On the outer face of a robot's lower arm are two small raised pads, each with two M4 threads, 54 mm apart and 10 mm deep. Until a shop needs them for a bracket, each pad wants a guard that keeps weld spatter off the threads and off the machined face.

A pad is 70 x 16 mm with fully round ends, and the threads lie on its long centre line, evenly about the middle. The milled area round it measures 92 x 21 mm, and the guard must stay inside that. Gloves, hoses and sleeves brush past, so nothing should catch. There is no load beyond a knock. Both pads are alike, which makes 800 guards a year.

The guard is a flat plate, laser cut from 5 mm 6061 and painted. At 72 x 17 mm, with round ends like the pad's, it laps over the pad by 1 mm at each end and 0.5 mm at each side, and stays inside the milled area.

Two M4 button screws hold it, 54 mm apart. Their heads are 2.2 mm high and sit in counterbores of 8 x 2.4 mm, so they end just below the surface and nothing catches on them. That is what sets the thickness: 2.6 mm of metal remains under each head. A 10 mm screw then reaches 7.4 mm into the pad, short of the thread's end. The plate is symmetrical, so it fits either pad and either way round.

Its upper edge stands 5 mm above the pad, and gloves and sleeves would catch on it if it were left square and sharp, as the laser cuts it. So that edge is rounded to 2 mm all the way round, in the same setting as the counterbores, which leaves 2.5 mm of flat beside them.

The part in build123d (millimetres):

```python
"""Arm plate."""

import functools
import math
from typing import NamedTuple
from build123d import *

LEAD_IN = 0.5  # chamfer on turned edges and the mouths of seats
PITCH = {3: 0.5, 4: 0.7, 5: 0.8, 6: 1, 8: 1.25, 10: 1.5, 12: 1.75}
CLEAR = {3: 3.4, 4: 4.5, 5: 5.5, 6: 6.6, 8: 9, 10: 11, 16: 18}
DRILL_POINT = 140
NOTCH = 6  # each axis but 5 is set to zero with a gauge key of this width, pushed from outside into a slot through the rim at either side of its joint
FACE_CORD = 1.5  # cord of an O-ring that lies in a V-groove in a face; the groove is as deep as the cord is thick
HERE = Location()
WAYS = {"+X": (1, 0, 0), "-X": (-1, 0, 0), "+Y": (0, 1, 0), "-Y": (0, -1, 0), "+Z": (0, 0, 1), "-Z": (0, 0, -1)}


class Holes(NamedTuple):
    """Like holes in the face that looks toward way, at level. spots: the two other coordinates. kind: drill, tap, ream or flat (bottomed)."""
    way: str
    level: float
    spots: list
    d: float
    depth: float
    kind: str = "drill"
    sink: tuple = (0, 0)  # counterbore: diameter, depth
    fine: float = 0  # pitch of a fine thread
    frame: Location = HERE  # of a slanted face

    @property
    def pitch(self):
        return self.fine or PITCH[self.d]

    @property
    def core(self):
        return round(self.d - self.pitch + 0.01, 1)


class Seat(NamedTuple):
    """A round machined face or bore, cut from top down to floor. gap: the diameter that is already open in its floor."""
    way: str
    top: float
    floor: float
    d: float
    centre: tuple = (0, 0)
    gap: float = 0
    fit: bool = False  # a pilot or bearing seat, with a lead-in
    spigot: float = 0  # diameter of a pilot that stays standing in its middle
    lead: float = LEAD_IN


class Channel(NamedTuple):
    """A milled arc round a centre, between two angles; its ends are round."""
    way: str
    top: float
    floor: float
    centre: tuple
    radius: float
    width: float
    angles: tuple


class Notch(NamedTuple):
    """A zero notch, which runs away from a centre between two radii; its ends are round."""
    way: str
    top: float
    floor: float
    centre: tuple
    angle: float
    radii: tuple


class Groove(NamedTuple):
    """A V-groove in a face, for an O-ring of this bore."""
    way: str
    level: float
    bore: float
    centre: tuple = (0, 0)


class Bevel(NamedTuple):
    """Breaks the outer lip of a channel; the point of the cutter runs tip deep."""
    channel: Channel
    size: float
    tip: float = 4

    @property
    def radius(self):
        return self.channel.radius + self.channel.width / 2 + self.size - self.tip


def point(way, level, spot=(0, 0)):
    u, v = spot
    return Vector({"X": (level, u, v), "Y": (u, level, v), "Z": (u, v, level)}[way[1]])


def facing(way, level, spot=(0, 0), turn=0):
    """The place whose z looks toward way."""
    return Location(Plane(point(way, level, spot), (0, 1, 0) if way[1] == "X" else (1, 0, 0), WAYS[way])) * Rot(0, 0, turn)


def across(axis, level):
    """The sketch plane square to an axis, with the two other coordinates as its own."""
    return {"X": Plane.YZ.offset(level), "Y": Plane.XZ.offset(-level), "Z": Plane.XY.offset(level)}[axis]


def polar(radius, angle, centre=(0, 0)):
    return centre[0] + radius * math.cos(math.radians(angle)), centre[1] + radius * math.sin(math.radians(angle))


def circles(corners, grow=0.0):
    """The rounds of an anticlockwise outline of (u, v, radius) corners, grown all round, as (u, v, radius) centres; hollow ones have a negative radius."""
    out = []
    for before, (u, v, r), after in zip(corners[-1:] + corners, corners, corners[1:] + corners[:1]):
        a, b = Vector(u - before[0], v - before[1]).normalized(), Vector(after[0] - u, after[1] - v).normalized()
        r = math.copysign(r, a.cross(b).Z)
        r = r + grow if r * (r + grow) > 0 else 0
        inward = (r - grow) / (1 + a.dot(b))
        out.append((u - inward * (a.Y + b.Y), v + inward * (a.X + b.X), r))
    return out


def tangents(rounds):
    """For each round, where the outline meets it, its middle, and where the outline leaves it."""
    heads = [math.atan2(d - b, c - a) - math.asin((s - r) / math.hypot(c - a, d - b)) for (a, b, r), (c, d, s) in zip(rounds, rounds[1:] + rounds[:1])]
    out = []
    for (u, v, r), come, go in zip(rounds, heads[-1:] + heads, heads):
        sweep = (go - come) % math.tau if r > 0 else -((come - go) % math.tau)
        out.append([(u + r * math.sin(t), v - r * math.cos(t)) for t in (come, come + sweep / 2, come + sweep)])
    return out


def taut(rounds, grow=0.0):
    """The face inside lines drawn taut round the circles, grown all round."""
    rounds = [(u, v, r + grow) for u, v, r in rounds]
    arcs, edges = tangents(rounds), []
    for (start, middle, end), following, (_, _, r) in zip(arcs, arcs[1:] + arcs[:1], rounds):
        edges += [Edge.make_three_point_arc(start, middle, end)] if r else []
        edges += [Edge.make_line(end, following[0])] if math.dist(end, following[0]) > 1e-4 else []
    return Face(Wire(edges))


def outline(corners, grow=0.0):
    return taut(circles(corners, grow))


def arc_slot(centre, radius, width, angles):
    half, (first, last) = width / 2, angles
    inner, outer = ([polar(r, a, centre) for a in (first, (first + last) / 2, last)] for r in (radius - half, radius + half))
    tips = [polar(half, a + turn, polar(radius, a, centre)) for a, turn in ((first, -90), (last, 90))]
    return Face(Wire([Edge.make_three_point_arc(*three) for three in (outer, (outer[2], tips[1], inner[2]), inner[::-1], (inner[0], tips[0], outer[0]))]))


def slab(face, axis, start, end, taper=0, mode=Mode.ADD):
    """Extrudes a face of the two other coordinates along an axis."""
    return extrude(across(axis, start) * face, abs(end - start), point("+" + axis, math.copysign(1, end - start)), taper=taper, mode=mode)


def half_section(points):
    """The face of (radius, z) points, for revolving about z."""
    return Face(Wire.make_polygon([(r, 0, z) for r, z in points]))


def hole_section(h):
    """Threads are plain, at the major diameter; the tap drill runs on three pitches."""
    cone = 1 / math.tan(math.radians(DRILL_POINT / 2))
    r, (sink_d, sink_depth) = h.d / 2, h.sink
    mouth = [(0, 0.1), (sink_d / 2, 0.1), (sink_d / 2, -sink_depth), (r, -sink_depth)] if sink_d else [(0, 0.1), (r, 0.1)]
    if h.kind == "tap":
        core, end = h.core / 2, h.depth + 3 * h.pitch
        return half_section(mouth + [(r, -h.depth), (core, -h.depth), (core, -end), (0, -end - core * cone)])
    return half_section(mouth + [(r, -h.depth), (0, -h.depth - r * cone * (h.kind != "flat"))])


def machine(*features):
    """Cuts seats, flats, channels, bevels, grooves and holes from the part that is being built."""
    tools = []
    for f in features:
        if isinstance(f, Holes):
            hole = Solid.revolve(hole_section(f), 360, Axis.Z)
            tools += [hole.moved(f.frame * facing(f.way, f.level, spot)) for spot in f.spots]
        elif isinstance(f, Seat):
            r, depth = f.d / 2, abs(f.top - f.floor)
            mouth = [(r + f.lead, 0), (r, -f.lead)] if f.fit else [(r, 0)]
            section = half_section([(f.spigot / 2, 0), *mouth, (r, -depth), (f.spigot / 2, -depth)])
            tools.append(Solid.revolve(section, 360, Axis.Z).moved(facing(f.way, f.top, f.centre)))
        elif isinstance(f, Groove):
            r = (f.bore + FACE_CORD) / 2
            tools.append(Solid.revolve(half_section([(r - FACE_CORD, 0), (r + FACE_CORD, 0), (r, -FACE_CORD)]), 360, Axis.Z).moved(facing(f.way, f.level, f.centre)))
        elif isinstance(f, Bevel):
            c, down = f.channel, point(f.channel.way, -sum(WAYS[f.channel.way]))
            plane, section = across(c.way[1], c.top), [(f.radius - f.tip, 0), (f.radius + f.tip, 0), (f.radius, f.tip * down.dot(across(c.way[1], 0).z_dir))]
            tools.append(plane * Pos(*c.centre) * Rot(0, 0, c.angles[0]) * Solid.revolve(half_section(section), c.angles[1] - c.angles[0], Axis.Z))
            tools += [Solid.make_cone(f.tip - 0.02, 0, f.tip - 0.02, Plane(point(c.way, c.top, polar(f.radius, angle, c.centre)), z_dir=down)) for angle in c.angles]
        else:
            if isinstance(f, Channel):
                face = arc_slot(f.centre, f.radius, f.width, f.angles)
            elif isinstance(f, Notch):
                face = taut([(*polar(r, f.angle, f.centre), NOTCH / 2) for r in f.radii])
            else:
                face = outline(f.corners)
            tools.append(Solid.extrude(across(f.way[1], f.top) * face, point(f.way, f.floor - f.top)))
    add(tools, mode=Mode.SUBTRACT)


ARM_PLATE_SIZE = (72, 17, 5)
ARM_PLATE_ROUND = 2  # on the upper edge, so that gloves and sleeves slide over it
ARM_PLATE_HOLES = Holes("+Z", ARM_PLATE_SIZE[2], [(-27, 0), (27, 0)], CLEAR[4], 5, sink=(8, 2.4))


def stadium(centre, length, width):
    reach = (length - width) / 2
    return taut([(centre[0] - reach, centre[1], width / 2), (centre[0] + reach, centre[1], width / 2)])


@functools.cache
def make_arm_plate():
    with BuildPart() as plate:
        slab(stadium((0, 0), *ARM_PLATE_SIZE[:2]), "Z", 0, ARM_PLATE_SIZE[2])
        fillet(plate.edges().group_by(Axis.Z)[-1], ARM_PLATE_ROUND)
        machine(ARM_PLATE_HOLES)
    return plate.part


result = make_arm_plate()
```
